- Closes the end of a film guide roller and holds its bearing. Each roller has two.
- Datum: the tube's end face.
- Roller: drawn aluminium tube, 44.45 mm outside, 1.6 mm wall, bore not machined.
- Bearing: 6001 (12 x 28 x 8 mm), its inner face 1 mm inside the tube's end.
- A fixed 12 mm stub passes through the bearing and ends up to 6 mm inside the tube. The surface that it stands on is at least 10 mm outside the tube's end.
- Load: 130 N across each end, at up to 1,600 rpm.
- The film runs close to the tube's ends and must not catch on the cap.
- The rollers ride on a fast arm, so mass counts.
- 300 a year.

A round part with an accurate bearing seat, 300 times a year, is lathe work. I turn it from 6061-T6 bar, which keeps the mass low and grows with the tube when it warms, and anodise it.

The drawn bore varies, so a press fit would be a gamble. The plug is 41.0 mm across, 0.12 mm per side under the nominal bore, and 14 mm long; retaining compound fills the gap. A collar stops it on the tube's end. The collar is 43.45 mm across, 0.5 mm per side below the tube, so the film can't catch on it.

The bearing seat is 27.985 mm, for a light press on the outer ring, and 8 mm deep to a shoulder. Behind the shoulder a shallow recess clears the inner ring. A 14 mm bore then leaves 1 mm all round the fixed stub. The cap's outer face ends flush with the bearing, 7 mm outside the tube, which leaves at least 3 mm to the mounting surface.

The part in build123d (millimetres):

```python
"""Idler cap."""

from build123d import *

IDLER_D = 44.45
IDLER_WALL = 1.6
SEAT_6001 = 27.985


def outline(*corners, mode=Mode.ADD):
    """A polygon in the open sketch; a corner (x, y, r) is rounded."""
    face = Face(Wire.make_polygon([c[:2] for c in corners]))
    for x, y, r in (c for c in corners if len(c) == 3):
        face = face.fillet_2d(r, [face.vertices().sort_by_distance((x, y, 0))[0]])
    add(face, mode=mode)


rim = IDLER_D / 2 - 0.5

plug = IDLER_D / 2 - IDLER_WALL - 0.12
with BuildPart() as cap:
    with BuildSketch(Plane.XZ):
        outline((7, -14), (plug - 1, -14), (plug, -13), (plug, 0), (IDLER_D / 2 - 0.5, 0), (rim, 5), (rim, 7), (14.5, 7), (SEAT_6001 / 2, 6.5), (SEAT_6001 / 2, -1), (11, -1), (11, -2), (7, -2))
    revolve(axis=Axis.Z)

result = cap.part
```
